Design the link between shoulder and elbow of a 50 kg robot. The shoulder axis is y, with y = 0 in the forearm's plane and z toward the elbow, whose parallel axis is at z = 930 mm.

Shoulder: a reducer output of 215 mm, its face at y = 34, sits 4 mm deep in the link and takes twelve M16 on 165 mm, put in from −y. Elbow: a reducer with a 192 mm spigot seats its 238 mm flange at y = 0, on sixteen M10 on 215 mm. Its motor seats at y = 165, with a 114.3 mm spigot and four M12 on 200 mm.

Within 360 mm of the shoulder axis stay below y = 42, since a motor stands there, and within 168 mm stay below y = 40, where the turret's fixed stop begins. The link carries two stop blocks of 50 × 38 × 40 mm, each on two M12 at 150 mm from its axis. The shoulder's stands out toward +y and alone may pass those limits, to meet the fixed stop; the elbow's stands out toward −y. A 22 mm harness enters along the shoulder axis from −y and leaves near the elbow motor. The shoulder holds 3,960 N m and peaks at 9,300. We make 400 a year.

The motor beside the shoulder shapes this link. It goes no further than y = 38 for the first 360 mm, then curves across to carry the elbow drive between y = 0 and 165. A hollow curve like that is a cored casting.

I choose ductile iron with 11 mm walls. Aluminium is less than half as stiff and would need about 26 mm, saving only a tenth of the mass. At the hand hole in its back the beam is about 176 × 123 mm. Even with the whole 3,960 N m on it there, I get roughly 25 MPa, and at the 9,300 N m peak roughly 60 MPa, against some 250 MPa at yield, so stiffness governs.

The shoulder's hub is 26 mm thick behind an open mouth, which admits both the M16 screws and the harness. Inside, a cast loop ties the harness, and the 72 × 120 mm hand hole reaches it. The seats are milled from both sides.

CAD program (CadQuery, mm):

```python
"""Lower arm."""

import math
import cadquery as cq

PITCH = {3: 0.5, 4: 0.7, 5: 0.8, 6: 1, 8: 1.25, 10: 1.5, 12: 1.75, 16: 2, 20: 2.5}
CLEAR = {3: 3.4, 4: 4.5, 5: 5.5, 6: 6.6, 8: 9, 10: 11, 12: 13.5, 16: 17.5, 20: 22}
X, Y, Z = cq.Vector(1, 0, 0), cq.Vector(0, 1, 0), cq.Vector(0, 0, 1)
CENTRE = [(0, 0)]


class Hole:
    def __init__(self, face, points, d, depth, tapped=False, through=False):
        self.face, self.points = face, points
        self.d, self.depth = d, depth
        self.tapped, self.through = tapped, through


def face(x, y, z, normal):
    return cq.Plane(cq.Vector(x, y, z), Y if abs(normal.x) > 0.9 else X, normal)


def offset(plane, distance):
    return cq.Plane(plane.origin + plane.zDir * distance, plane.xDir, plane.zDir)


def polar(radius, angle):
    return radius * math.cos(math.radians(angle)), radius * math.sin(math.radians(angle))


def ring(circle):
    """The screws of a bolt circle (diameter, count, screw, first angle)."""
    d, count, _, first = circle
    return [polar(d / 2, first + 360 * k / count) for k in range(count)]


def corners(a, b):
    return [(a / 2, b / 2), (-a / 2, b / 2), (-a / 2, -b / 2), (a / 2, -b / 2)]


def seat(plane, d, depth):
    return Hole(plane, CENTRE, d, depth)


def tapped(plane, circle, depth):
    return Hole(plane, ring(circle), circle[2], depth, True)


def cleared(plane, circle, depth):
    return Hole(plane, ring(circle), CLEAR[circle[2]], depth, False, True)


def pinned(plane, circle, pin_d):
    """The reamed hole of a dowel's head, or of its pressed shank, midway between two screws of a bolt circle."""
    d, count, _, first = circle
    return Hole(plane, [polar(d / 2, first - 180 / count)], pin_d, PIN_LENGTH / 2 + 1)


def mark(x, y, z, normal):
    """A drilled zero mark. At an axis's zero it lines up with its mate, which tells the encoder its turn."""
    return seat(offset(face(x, y, z, normal), 1), 3, 3)


LOWER_ARM = 930
STOCK = 3  # machining allowance on castings
PILOT = 4  # how far a reducer's output sits in the link that it carries
LEAD_IN = 2
LEAD_ANGLE = 20
PIN_HEAD, PIN_SHANK, PIN_LENGTH = 10, 6, 24
MOTOR_SPIGOT, MOTOR_BOLTS = 114.3, (200, 4, 12, 45)
J2_OUTPUT, J2_OUTPUT_BOLTS = 215, (165, 12, 16, 15)
J3_CASE_SPIGOT, J3_CASE_BOLTS = 192, (215, 16, 10, 11.25)
O_RING = 2
O_RING_GROOVE = 1.5
J3_MOTOR_RING = 160
FACE_GROOVE = 3
J2_FACE, MOTOR_SIDE = 34, 165
ARM_WALL, HUB_R = 11, 136
ARM_ROWS = [(-32, -180, 30, 128, 128), (10, -184, 34, 133, 133), (90, -180, 36, 127, 126), (180, -168, 37, 110, 104), (280, -158, 37, 98, 90), (360, -140, 38, 93, 85),
            (440, -102, 52, 91, 84), (540, -45, 78, 90, 86), (640, -8, 104, 92, 92), (740, 2, 124, 103, 103), (830, 3, 136, 118, 118), (930, 6, 138, 127, 127)]
ARM_FACE = seat(face(0, J2_FACE + PILOT + 8, 0, Y), 372, 8)
ARM_PILOT = seat(face(0, J2_FACE + PILOT, 0, Y), J2_OUTPUT, PILOT)
ARM_HUB, ARM_HUB_BORE, ARM_SCOOP = 26, 108, 108
ARM_BOLT_SEAT = seat(face(0, J2_FACE - ARM_HUB - STOCK - 1, 0, -Y), 196, STOCK + 1)
ARM_BOLTS = cleared(face(0, J2_FACE - ARM_HUB, 0, -Y), J2_OUTPUT_BOLTS, ARM_HUB)
ARM_PIN = pinned(face(0, J2_FACE, 0, Y), J2_OUTPUT_BOLTS, PIN_SHANK)
ARM_SPOTS = Hole(face(0, 36, 215, Y), [(-70, 0), (76, 0)], 28, 7.5)
ARM_MARKS = [mark(HUB_R + 1, 32, 0, X), mark(-HUB_R, 6, LOWER_ARM, -X)]
STOP_R, STOP_STEP, STOP_ANGLE = 150, 9, -60
STOP_BLOCK = (50, 38, 40)
STOP_OUT, STOP_HALF = polar(STOP_R, STOP_STEP / 2)
STOP_POCKET, STOP_SUNK = (STOP_BLOCK[0] + 0.1, STOP_BLOCK[1] + 12, 6), 8  # the pocket's wall takes the blow off the block's screws
STOP_SEATS = [cq.Plane(cq.Location(side) * cq.Location(cq.Vector(0, 0, 0), Z, angle - 90) * cq.Location(cq.Vector(0, STOP_OUT, -STOP_SUNK)))
              for side, angle in ((ARM_PILOT.face, STOP_ANGLE), (face(0, 2, LOWER_ARM, -Y), -90))]
STOP_THREADS = [Hole(floor, [(-STOP_HALF, 0), (STOP_HALF, 0)], 12, 20, True) for floor in STOP_SEATS]
ARM_STOP_THREADS = Hole(ARM_PILOT.face, [polar(STOP_R, STOP_ANGLE - STOP_STEP * (k + 0.5)) for k in range(2, 7)], 12, 16, True)  # for further stops, which narrow the range
SHIELD_FACE = face(0, -188, 0, -Y)
SHIELD_THREADS = Hole(SHIELD_FACE, [(-50, 130), (0, 130), (50, 130)], 6, 12, True)
ARM_BRIDGE, BRIDGE = (-78, 42, 620), (24, 4)  # a cast loop in the hollow, to which the harness is tied
HAND_FACE = cq.Plane(cq.Location(face(-90, 6, 515, -X)) * cq.Location(cq.Vector(0, 0, 0), Z, 22))  # in the arm's back, just under the loop
HAND_HOLE = (72, 120, 32)
ARM_COVER = (96, 144, 14)
ARM_COVER_THREADS = Hole(HAND_FACE, corners(74, 122), 5, 10, True)
J3_CASE = face(0, 0, LOWER_ARM, -Y)
J3_CASE_FACE = seat(offset(J3_CASE, 8), 2 * HUB_R + 6, 8)
J3_CASE_SEAT = seat(J3_CASE, J3_CASE_SPIGOT, 62)
J3_CASE_THREADS = tapped(J3_CASE, J3_CASE_BOLTS, 19)
J3_CASE_PIN = pinned(J3_CASE, J3_CASE_BOLTS, PIN_HEAD)
J3_MOTOR_SEAT = face(0, MOTOR_SIDE, LOWER_ARM, Y)
J3_MOTOR_FACE = seat(offset(J3_MOTOR_SEAT, 8), 2 * HUB_R, 8)
J3_SPIGOT = seat(J3_MOTOR_SEAT, MOTOR_SPIGOT, 28)
J3_MOTOR_THREADS = tapped(J3_MOTOR_SEAT, MOTOR_BOLTS, 17)
J3_GREASE = Hole(J3_MOTOR_SEAT, [(99, 0), (0, 99)], 6, 27, True, True)
ARM_FIXINGS = [cleared(offset(plane, 5), (136, 6, 6, 30), depth) for plane, depth in ((ARM_PILOT.face, 40), (J3_MOTOR_SEAT, 34))]  # for the fixture
ARM_FIXING_SINKS = [Hole(plane, ring((136, 6, 6, 30)), 16, depth)
                    for plane, depth in ((ARM_FIXINGS[0].face, 14), (ARM_FIXINGS[1].face, 10), (ARM_BOLT_SEAT.face, 9))]
ARM_CLIP_R, ARM_CLIP_ANGLES = 114, (185, 265)
ARM_CLIPS = Hole(J3_MOTOR_SEAT, [polar(ARM_CLIP_R, angle) for angle in ARM_CLIP_ANGLES], 6, 12, True)


def turned(points, plane=cq.Plane.XY()):
    """The solid that an outline (radius, z) sweeps about the plane's normal."""
    outward = plane.toWorldCoords((math.cos(0.3), math.sin(0.3), 0)) - plane.origin
    across = cq.Plane(plane.origin, outward, outward.cross(plane.zDir))
    return cq.Workplane(across).polyline(points).close().revolve(360, (0, 0), (0, 1))


def drill(solid, *groups, point=0.0):
    """Bores, seats and holes; under a blind thread the tap drill goes three pitches deeper. point: the cone of a twist drill, in diameters."""
    tools = []
    for hole in groups:
        outline = [(0, -hole.depth - point * hole.d), (hole.d / 2, -hole.depth), (hole.d / 2, 0), (0, 0)]
        if hole.tapped and not hole.through:
            core, deep = round(hole.d - PITCH[hole.d] + 0.01, 1) / 2, hole.depth + 3 * PITCH[hole.d]
            outline[:1] = [(0, -deep), (core, -deep), (core, -hole.depth)]
        tool = turned(outline).val()
        tools += cq.Workplane(hole.face).pushPoints(hole.points).eachpoint(lambda at: tool.moved(at), True).vals()
    return solid.cut(cq.Workplane().newObject(tools))


def face_groove(plane, ring_bore):
    middle = (ring_bore + O_RING) / 2
    return turned([(middle + side * FACE_GROOVE / 2, z) for side, z in ((-1, -O_RING_GROOVE), (1, -O_RING_GROOVE), (1, 0), (-1, 0))], plane)


def lead_in(hole, length=LEAD_IN):
    r, flare = hole.d / 2, math.tan(math.radians(LEAD_ANGLE))
    return turned([(0, -length - 1), (r - flare, -length - 1), (r + length * flare, 0), (0, 0)], hole.face)


def oblong(plane, x0, x1, y0, y1, r):
    """The outline of a rectangle with round corners."""
    return (
        cq.Workplane(plane)
        .moveTo(x0 + r, y0)
        .lineTo(x1 - r, y0)
        .tangentArcPoint((r, r))
        .lineTo(x1, y1 - r)
        .tangentArcPoint((-r, r))
        .lineTo(x0 + r, y1)
        .tangentArcPoint((-r, -r))
        .lineTo(x0, y0 + r)
        .tangentArcPoint((r, -r))
        .close()
        .val()
    )


def centred(width, height, r):
    return -width / 2, width / 2, -height / 2, height / 2, r


def pad(sides, plane, start, end, draft=1.5, grow=0.0):
    """A boss on the oblong (x0, x1, y0, y1, r), from start to end along the plane's normal, narrowing by its draft."""
    x0, x1, y0, y1, r = sides
    lean = abs(end - start) * math.tan(math.radians(draft))
    outlines = [oblong(offset(plane, at), x0 - g, x1 + g, y0 - g, y1 + g, r + g) for at, g in ((start, grow), (end, grow - lean))]
    return cq.Workplane(obj=cq.Solid.makeLoft(outlines, True))


def trimmed(solid, plane):
    """The part of the solid that lies behind the plane."""
    return solid.cut(cq.Workplane(plane).rect(3000, 3000).extrude(500))


def ridged(solid, *ends):
    """Drafts flat ends that lie across the parting, both ways from it."""
    for end in ends:
        for side in (1, -1):
            solid = trimmed(solid, cq.Plane(end.origin, end.yDir, end.zDir + X * (side * math.tan(math.radians(1.2)))))
    return solid


def section(x, y0, y1, z0, z1, slope, n=5.5):
    """The outline across X at x: y0 to y1 wide at height 0, z0 to z1 high. n: 2 an ellipse, 6 nearly square. Both halves lean in by slope."""
    y, half, edges = (y0 + y1) / 2, (y1 - y0) / 2, []
    for high in (z1, z0):
        lean = min(slope * abs(high), 0.6 * half)
        turns = [k * math.pi / 400 for k in range(401)]
        rise = [abs(math.sin(t)) ** (2 / n) if 0 < k < 400 else 0 for k, t in enumerate(turns)]
        fine = [cq.Vector(x, y + (half - lean * r) * math.copysign(abs(math.cos(t)) ** (2 / n), math.cos(t)), high * r) for t, r in zip(turns, rise)]
        run = [0]
        for a, b in zip(fine, fine[1:]):
            run.append(run[-1] + (b - a).Length)
        points = [fine[0]]
        for k in range(1, 16):
            s = run[-1] * k / 16
            i = max(j for j in range(400) if run[j] <= s)
            points.append(fine[i] + (fine[i + 1] - fine[i]) * ((s - run[i]) / (run[i + 1] - run[i])))
        points.append(fine[-1])
        ways = [cq.Vector(0, -lean, way * high).normalized() * (run[-1] / 16) for way in (1, -1)]
        edges.append(cq.Edge.makeSpline(points, tangents=ways, parameters=list(range(17)), scale=False))
    return cq.Wire.assembleEdges(edges)


def even(rows):
    """Rows at even steps, on curves that pass through the given ones and never overshoot them."""
    steps = [math.hypot(b[0] - a[0], max(abs(v - u) for u, v in zip(a[1:], b[1:]))) for a, b in zip(rows, rows[1:])]
    rates = [[(v - u) / h for u, v in zip(a, b)] for a, b, h in zip(rows, rows[1:], steps)]
    slopes = [rates[0], *([2 * p * q / (p + q) if p * q > 0 else 0 for p, q in zip(a, b)] for a, b in zip(rates, rates[1:])), rates[-1]]
    out, count = [], min(max(round(sum(steps) / 30), 14), 28)
    for i in range(count):
        s, k = i * sum(steps) / (count - 1), 0
        while k < len(steps) - 1 and s > steps[k]:
            s, k = s - steps[k], k + 1
        t, h = s / steps[k], steps[k]
        out.append([(1 + 2 * t) * (1 - t) ** 2 * a + t * (1 - t) ** 2 * h * p + t * t * (3 - 2 * t) * b + t * t * (t - 1) * h * q
                    for a, b, p, q in zip(rows[k], rows[k + 1], slopes[k], slopes[k + 1])])
    return out


ARM_LOFT = cq.Plane(cq.Vector(0, 0, 0), Z, -X)


def beam(rows, wall=0, draft=2.5):
    """A smooth solid up the arm through rows (z, far, near, front, back), drafted from the parting both ways."""
    inner = [(z, far + wall, near - wall, wall - front, back - wall) for z, far, near, front, back in rows]
    slope = math.tan(math.radians(draft))
    return cq.Workplane(obj=cq.Solid.makeLoft([section(*row, slope).moved(cq.Location(ARM_LOFT)) for row in even(inner)]))


J2_AXIS, J3_AXIS = face(0, 0, 0, Y), face(0, 0, LOWER_ARM, Y)
YZ = cq.Plane.YZ()

# the casting's outside
hub = turned([(0, -50), (HUB_R - 18, -50), (HUB_R + 1, -32), (HUB_R + 1, 46), (0, 46)], J2_AXIS)
head = turned([(0, -8), (HUB_R, -8), (HUB_R, 138), (HUB_R - 4, 147), (126, 152), (123, MOTOR_SIDE + 8), (0, MOTOR_SIDE + 8)], J3_AXIS)
arm = (
    ridged(beam([(-44, -150, 10, 104, 104), *ARM_ROWS]), face(0, 0, -43.5, -Z))
    .union(ridged(hub, face(0, -47, 0, -Y), face(0, 43.5, 0, Y)))
    .union(ridged(head, offset(J3_CASE, 2 * STOCK), offset(J3_MOTOR_SEAT, 2 * STOCK - 0.5)))
)
for side in (1, -1):
    stop_land = pad((0, 44, 84, 190, 8), YZ, 0, side * 122)
    arm = arm.union(stop_land.intersect(turned([(0, -5), (184, -5), (184, 50), (0, 50)], J2_AXIS)))  # the land of the stop
    arm = arm.union(pad((-193, -160, 114, 148, 8), YZ, 0, side * 64))  # the land of the shield
arm = arm.union(pad(centred(*ARM_COVER), HAND_FACE, HAND_FACE.origin.x, 0, grow=3))

# The hollow of the beam with the shoulder scoop and the cable's way out; and the J3 gear chamber.
stop_boss = cq.Workplane("XY", origin=(0, 16, 742)).rect(84, 52).extrude(48).edges("|Z").fillet(12)  # the boss behind the J3 stop
scoop = turned([(0, -250), (ARM_SCOOP + 4, -228), (ARM_SCOOP, -2), (ARM_SCOOP - 7, J2_FACE - ARM_HUB - STOCK), (ARM_HUB_BORE / 2, J2_FACE - ARM_HUB - STOCK),
                (ARM_HUB_BORE / 2, 75), (0, 86)], J2_AXIS)
bridge = cq.Solid.makeTorus(*BRIDGE).moved(cq.Location(face(*ARM_BRIDGE, Y)))
hollow = (
    beam([(40, -182, 14, 112, 112), (110, -177, 14, 112, 112), (175, -168, 22, 110, 104), *ARM_ROWS[4:10], (780, 6, 127, 107, 107)], ARM_WALL)
    .cut(stop_boss)
    .union(scoop)
    .union(pad((42, 98, 680, 772, 26), YZ, 0, -140))
    .union(pad(centred(*HAND_HOLE), HAND_FACE, HAND_FACE.origin.x, 45, grow=2.4))
    .cut(bridge)
)
chamber = turned([(0, -58), (92, -40), (92, 44), (112, 60), (112, 130), (104, 138), (54, 138), (54, 200), (0, 211)], J3_AXIS)
arm = trimmed(arm.cut(hollow).cut(chamber), SHIELD_FACE)

# machining
for hole in (ARM_FACE, ARM_PILOT, ARM_BOLT_SEAT, J3_CASE_FACE, J3_CASE_SEAT, J3_MOTOR_FACE, J3_SPIGOT):
    arm = drill(arm, hole)
for floor in STOP_SEATS:
    width, height, corner = STOP_POCKET
    arm = arm.cut(cq.Workplane(floor).rect(width, height).extrude(2 * STOP_SUNK).edges("|Y").fillet(corner))
arm = drill(arm, *ARM_FIXING_SINKS, point=0.3)
arm = drill(arm, *STOP_THREADS, ARM_SPOTS, ARM_PIN, J3_CASE_PIN, *ARM_MARKS)
arm = drill(arm, *ARM_FIXINGS, ARM_BOLTS, ARM_STOP_THREADS, SHIELD_THREADS, J3_CASE_THREADS, J3_MOTOR_THREADS, J3_GREASE, ARM_CLIPS, ARM_COVER_THREADS)
arm = arm.cut(face_groove(J3_MOTOR_SEAT, J3_MOTOR_RING))  # outside the fixture's holes, which open into the grease
arm = arm.cut(lead_in(J3_CASE_SEAT))

result = arm
```
